We need a seal between a drone's battery hatch and its tail wall. Both faces are flat and printed. The opening is 78 wide and 75 high with 7 mm corners, and the hatch's rim laps it by 3 mm all round. Take the opening's centre as datum: three hatch screws stand at (±46, -27.8) and (0, 44.2), each in a 6 mm stop ring that fixes the gap between the faces at 1 mm.

The hatch is opened for every battery change, by hand, with thumb screws. It must keep out water jets from any side between -15 and 50 °C. We build 150 drones a year, one seal in each.

Printed faces are slightly ridged, so the seal has to be soft enough to fill them under thumb-screw force. Soft closed-cell EPDM foam does that, and water can't soak through it as it would through open cells; a solid rubber sheet would need far more pressure.

The sheet is 1.5 mm thick. The stops let it close by a third, to 1 mm, however hard the user turns the screws.

The ring is 3 mm wide and covers the whole lap: 78 x 75 inside, 84 x 81 outside. Its outer edge passes 1 mm inside the side stops and 0.7 mm below the top one, so it needs no screw holes and has no leak paths through it. It is laser cut from flat sheet, which needs no die. The corners are 7 mm inside and 10 mm outside, about the same centres, so the strip is 3 mm wide all round.

CAD program (build123d, mm):

```python
"""Hatch gasket, flat on z = 0 with y up. The opening's centre, the brief's datum, lies at x = 0, y = 181.8."""

from build123d import *

HATCH_LAP = 3
GASKET_T = 1.5
PACK_PLAY = 0.6
PLATE_T = 2
LOWER_Z = 99.5
STANDOFF_L = 40
FLOOR_Z = LOWER_Z + PLATE_T
UPPER_Z = FLOOR_Z + STANDOFF_L
ROOF_Z = UPPER_Z + PLATE_T
PACK = (76, 195, 72)
PACK_R = 6
CAGE_WALL = 1.4
PACK_Z = ROOF_Z + CAGE_WALL
PACK_SIDE = 1
PACK_SWELL = 2.4


def outline(points, radius=0):
    """A polygon with rounded corners; a point may carry its own radius."""
    with BuildSketch() as shape:
        with BuildLine():
            Polyline(*[p[:2] for p in points], close=True)
        make_face()
        for p in points:
            if r := p[2] if len(p) > 2 else radius:
                fillet(shape.vertices().sort_by_distance((*p[:2], 0))[0], r)
    face = shape.sketch.face()
    return face if face.normal_at().Z > 0 else -face


def rounded(x0, x1, y0, y1, radius=0):
    return outline([(x0, y0), (x1, y0), (x1, y1), (x0, y1)], radius)


def pack_opening(grow=0):
    """The battery's way through the tail, in x and y."""
    half = PACK[0] / 2 + PACK_SIDE + grow
    return rounded(-half, half, PACK_Z - PACK_PLAY - grow, PACK_Z + PACK[2] + PACK_SWELL + grow, PACK_R + PACK_SIDE + grow)


with BuildPart() as gasket:
    with BuildSketch():
        add(pack_opening(HATCH_LAP))
        add(pack_opening(), mode=Mode.SUBTRACT)
    extrude(amount=GASKET_T)

result = gasket.part
```
